- Job: seat an upward-looking code camera in the middle of a lift and shield it from the parts that move round it.
- Datum: the centre of the fixed bridge's top face, on which the part stands.
- A carrier slides 60 mm up and down round the part. Its narrowest bore is 103 mm.
- The lowered load surface is 79 mm above the datum; stay below it.
- Camera: base 72 × 44 mm with 4 mm corners. Its holes lie at ±30, ±15 mm. Two M3 screws, at (-30, -15) and (30, 15), go down into the bridge, which is 56 mm wide; a second camera under the bridge takes the other diagonal's threads from below.
- Its 4 mm lead has a moulded-on plug, up to 38 mm across, and must leave downward beside the bridge, 37 mm from the centre, through a grommet for a 12 mm hole.
- 400 a year; dust and grease nearby.

A round cup suits a round bore, so the hood is turned from a slug of 6061-T6. Its outside is 100 mm, which leaves 1.5 mm all round in the carrier's narrowest bore. The bore is 92 mm and clears the corners of the camera's base by about 5 mm. The wall is then 4 mm, stiff enough to stay round while it is turned.

It is 62 mm high, 17 mm below the lowered load surface.

The 4 mm floor is clamped between camera and bridge by the camera's own screws, so the hood needs none. It has all four holes of the pattern.

The plug can't pass a 12 mm hole. It goes through a 40 mm hole in the middle of the floor, and the lead then slides along a 5 mm slot into the grommet's hole. This is done before the hood is set on the bridge.

CAD program (OpenSCAD, mm):

```openscad
// Reader hood.

$fn = 192;

HOOD_D = 100;
HOOD_BORE = 92;
HOOD_TOP = 258;
HOOD_Z = 196;
HOOD_FLOOR = 4;
READER_HOLES = [30, 15];
READER_PLUG_Y = 37;
HOOD_PASS = 40;
HOOD_SLOT = 5;
GROMMET_HOLE = 12;
CLEAR_3 = 3.4;
LEAD_IN = 0.5;
eps = 0.01;


module floor_hole(d) {
    translate([0, 0, -eps])
        cylinder(d = d, h = HOOD_FLOOR + 2 * eps);
}


module hood_body() {
    height = HOOD_TOP - HOOD_Z;
    rotate_extrude()
        polygon([
            [HOOD_PASS / 2, 0],
            [HOOD_D / 2 - LEAD_IN, 0],
            [HOOD_D / 2, LEAD_IN],
            [HOOD_D / 2, height - LEAD_IN],
            [HOOD_D / 2 - LEAD_IN, height],
            [HOOD_BORE / 2 + LEAD_IN, height],
            [HOOD_BORE / 2, height - LEAD_IN],
            [HOOD_BORE / 2, HOOD_FLOOR],
            [HOOD_PASS / 2, HOOD_FLOOR]
        ]);
}


// The reader's plug goes through the wide hole in the floor, and its lead along the slot into the grommet's hole.
module reader_hood() {
    difference() {
        hood_body();
        for (i = [-1, 1], j = [-1, 1])
            translate([i * READER_HOLES[0], j * READER_HOLES[1], 0])
                floor_hole(CLEAR_3);
        translate([0, READER_PLUG_Y, 0])
            floor_hole(GROMMET_HOLE);
        translate([-HOOD_SLOT / 2, 0, -eps])
            cube([HOOD_SLOT, READER_PLUG_Y, HOOD_FLOOR + 2 * eps]);
    }
}


reader_hood();
```
